- Shields a gas lighter's flame from wind, lets air in, and is the earth side of the spark.
- Datum: barrel axis is z, zero at the handle's base.
- Sleeve: ø9.6, top at z 236. It has a neck of ø8.8 with a ledge at z 230.75, sloping out to ø9.6 at z 232.35. The shroud must be fixed there.
- Burner: rim ø2.8 with a ø1.6 port, at z 249.1. The spark must jump 2.5 mm from this rim.
- Insulator round the burner: ø7.2 up to z 248.5, with four ø2 air holes at z 240.
- A collar with a ø11 bore passes over the shroud in assembly.
- Gas: 2 mg/s of butane, which needs about 26 cm³/s of air.
- 20 N sideways at the top; wind of 3 m/s.
- 2,000,000 a year.

Drawn steel gives wall, roof and electrode in one piece. I use 0.4 mm DC01, chrome plated, ø10.5 outside, so it slips over the sleeve with 0.1 mm of play and still passes the collar.

The foot stands on the sleeve's ledge and is closed 0.45 mm into the neck. That fixes the shroud and sets its height: the top is at z 252, its underside at z 251.6, 2.5 mm above the burner. A 1.2 mm wide tab reaches into the ø6.2 mouth to 1.2 mm from the axis, over the burner's rim. The mouth's edge is about 3 mm from the rim, so the spark takes the tab.

Air enters by six upright slits, 8.5 x 0.8 mm, and four slanted vents, 3.4 x 1 mm. Together they open some 53 mm², so 26 cm³/s flows at only 0.5 m/s, while narrow openings keep gusts off the flame. Two ø2.4 holes lie near the foot. All are pierced after drawing, so they keep their shape.

CAD program (FreeCAD, mm):

```python
"""Shroud. Its foot is closed into the sleeve's neck and stands on the ledge there, which sets the spark gap. Air enters by vents and slits."""

import FreeCAD as App
import Part
from FreeCAD import Vector

WAND_D = 9
WAND_Z = (113.5, 230.5)
SLIP = 0.1
SLEEVE_T = 0.25
NECK_DEPTH = 0.4
NECK_SLOPE = 4
SLEEVE_D = WAND_D + SLIP + 2 * SLEEVE_T
SHROUD_T, SHROUD_Z, SHROUD_R, MOUTH_D, TAB_W, TAB_TIP = 0.4, (WAND_Z[1] + SLEEVE_T, 252), 2, 6.2, 1.2, 1.2
SHROUD_D, HOLE_Z, HOLE_D = SLEEVE_D + SLIP + 2 * SHROUD_T, 233.8, 2.4
VENT_Z, VENT_SIZE, VENT_TILT, VENT_ANGLE = 237.4, (3.4, 1), 20, 45
SLIT_Z, SLIT_SIZE, SLITS = 243.5, (8.5, 0.8), 6


def turned(points):
    """A solid of revolution about z, from its (radius, z) corners."""
    corners = [Vector(r, 0, z) for r, z in points]
    face = Part.Face(Part.makePolygon(corners + corners[:1]))
    return face.revolve(Vector(0, 0, 0), Vector(0, 0, 1), 360)


def cup(diameter, radius, foot, top, inset=0, rolled=((0, 0),)):
    """The form of a drawn cup that is open below, inset from its outside; rolled: how far its wall lies in, at heights above the foot."""
    r = diameter / 2 - inset
    points = [(0, foot), *[(r - depth, foot + height) for depth, height in rolled], (r, top - inset), (0, top - inset)]
    solid = turned(points)
    rim = [edge for edge in solid.Edges if edge.BoundBox.ZMin > top - radius]
    return solid.makeFillet(radius - inset, rim)


def shroud_mouth():
    """The flame's opening, with the tab that the spark jumps to"""
    z = SHROUD_Z[1] - 1
    tab = Part.makeBox(TAB_W, MOUTH_D, 1, Vector(-TAB_W / 2, TAB_TIP, z))
    return Part.makeCylinder(MOUTH_D / 2, 1, Vector(0, 0, z)).cut(tab)


def slot(length, width, z, angle):
    """A round-ended bar along y, centred at height z; angle: its tilt from x towards z."""
    a, r = (length - width) / 2, width / 2
    outline = Part.Wire([
        Part.LineSegment(Vector(-a, -6, -r), Vector(a, -6, -r)).toShape(),
        Part.Arc(Vector(a, -6, -r), Vector(a + r, -6, 0), Vector(a, -6, r)).toShape(),
        Part.LineSegment(Vector(a, -6, r), Vector(-a, -6, r)).toShape(),
        Part.Arc(Vector(-a, -6, r), Vector(-a - r, -6, 0), Vector(-a, -6, -r)).toShape(),
    ])
    bar = Part.Face(outline).extrude(Vector(0, 12, 0))
    bar.Placement = App.Placement(Vector(0, 0, z), App.Rotation(Vector(0, -1, 0), angle))
    return bar


crimped = True

depth = NECK_DEPTH + SLIP / 2
rolled = [(depth, 0), (0, depth * NECK_SLOPE)] if crimped else [(0, 0)]
part = cup(SHROUD_D, SHROUD_R, *SHROUD_Z, 0, rolled).cut(cup(SHROUD_D, SHROUD_R, *SHROUD_Z, SHROUD_T, rolled))
part = part.cut(shroud_mouth())
part = part.cut(Part.makeCylinder(HOLE_D / 2, 12, Vector(0, -6, HOLE_Z), Vector(0, 1, 0)))

slit = slot(*SLIT_SIZE, SLIT_Z, 90)
for k in range(SLITS // 2):
    part = part.cut(slit.rotated(Vector(0, 0, 0), Vector(0, 0, 1), 360 * k / SLITS))

for side in (-1, 1):
    vent = slot(*VENT_SIZE, VENT_Z, -side * VENT_TILT)
    part = part.cut(vent.rotated(Vector(0, 0, 0), Vector(0, 0, 1), side * VENT_ANGLE))

result = part.removeSplitter()
Part.show(result)
```
